First reduction after the motor in a walking toy's gearbox, needed 100,000 times a year. It turns free on a fixed 2 mm steel pin, greased, at about 1,600 rpm. Heights are from the underside of the larger toothing.
- Driven by the motor's nylon pinion: 8 teeth, module 0.5, 20°, shifted out by 0.3, 9 mm away, from −0.7 to 3.3.
- Drives a nylon wheel: 30 teeth, module 0.5, shifted in by 0.3, 10 mm away, from −2.8 to −0.7.
- Ratios wanted: 3.5 in, 3 out.
- Another gear on the same pin ends at −3.5. A fixed boss begins at 2.5.
- Motor torque 1 mN·m, a little over twice that when stalled.

The ratios fix the counts: 28 teeth against the motor's 8, and 10 against the next wheel's 30. Both toothings are one acetal moulding, so nothing can slip between them, and acetal runs on nylon at both meshes.

The pinion is the delicate end. Ten teeth would be undercut at 20°, so I shift them out by 0.3 modules. That also raises the root to 4.1 mm across and leaves 1 mm of wall over the bore. The large wheel is shifted in by the same amount, to suit the motor's pinion. The small teeth are topped slightly, so their tips keep a land.

Stalled, about 8 mN·m reach this gear, or 3 N at the pinion's teeth.

The wheel is 2.1 mm thick, which leaves 0.4 mm under the fixed boss. The pinion is 3.5 mm long and reaches past the whole width of the wheel it drives. The bore has 0.1 mm of play on the pin.

The part in FreeCAD (millimetres):

```python
"""First gear."""

import math
import FreeCAD as App
import Part
from FreeCAD import Vector


def polar(radius, angle, z):
    return Vector(radius * math.cos(math.radians(angle)), radius * math.sin(math.radians(angle)), z)


MODULE, PRESSURE_ANGLE, BACKLASH, SHIFT = 0.5, 20, 0.1, 0.3  # pinions are shifted out, wheels in
FIRST = (28, 10)
GEAR_PIN = (2, 20)
GEAR_PLAY = 0.1
FIRST_Z = (168.5, 172, 174.1)


def bore(d, z0, z1, lead):
    """A through hole with a lead-in at each end."""
    r = d / 2
    lower = Part.makeCone(r + 2 * lead, r, 2 * lead, Vector(0, 0, z0 - lead))
    middle = Part.makeCylinder(r, z1 - z0 - 2 * lead, Vector(0, 0, z0 + lead))
    upper = Part.makeCone(r, r + 2 * lead, 2 * lead, Vector(0, 0, z1 - lead))
    return middle.fuse([lower, upper])


def flank(count, shift, addendum=1.0):
    """Radius and half angle of an involute tooth at its root, base, middle and tip."""
    pressure, pitch = math.radians(PRESSURE_ANGLE), MODULE * count / 2
    base, root, tip = pitch * math.cos(pressure), pitch + MODULE * (shift - 1.2), pitch + MODULE * (shift + addendum)
    at_base = (math.pi / 2 + 2 * shift * math.tan(pressure)) / count - BACKLASH / (4 * pitch) + math.tan(pressure) - pressure
    start = max(base, root + 0.1)
    rolls = [(r, math.acos(min(base / r, 1))) for r in (root, start, (start + tip) / 2, tip)]
    return [(r, math.degrees(at_base - math.tan(a) + a)) for r, a in rolls]


def toothed(points, count, z):
    """The outline of a gear with a tooth on +x, from the points of one flank."""
    edges = []
    for k in range(count):
        up, down, following = ([polar(r, 360 * n / count + s * a, z) for r, a in points] for n, s in ((k, -1), (k, 1), (k + 1, -1)))
        curves = [Part.LineSegment(up[0], up[1]), Part.Arc(up[1], up[2], up[3]), Part.LineSegment(up[3], down[3]),
                  Part.Arc(down[3], down[2], down[1]), Part.LineSegment(down[1], down[0]), Part.LineSegment(down[0], following[0])]
        edges += [c.toShape() for c in curves]
    return Part.Wire(edges)


def spur(count, shift, z0, z1):
    """Spur teeth; the finest pinions are topped, so that their tips keep a land."""
    addendum = 0.9 if shift > 0 else 1
    return Part.Face(toothed(flank(count, shift, addendum), count, z0)).extrude(Vector(0, 0, z1 - z0))


teeth = FIRST
levels = FIRST_Z

foot, top = levels[0] - levels[1], levels[2] - levels[1]
pinion = spur(teeth[1], SHIFT, foot, 0)
wheel = spur(teeth[0], -SHIFT, 0, top)
part = pinion.fuse(wheel).removeSplitter()
part = part.cut(bore(GEAR_PIN[0] + GEAR_PLAY, foot, top, lead=0.2))

result = part.removeSplitter()
Part.show(result)
```
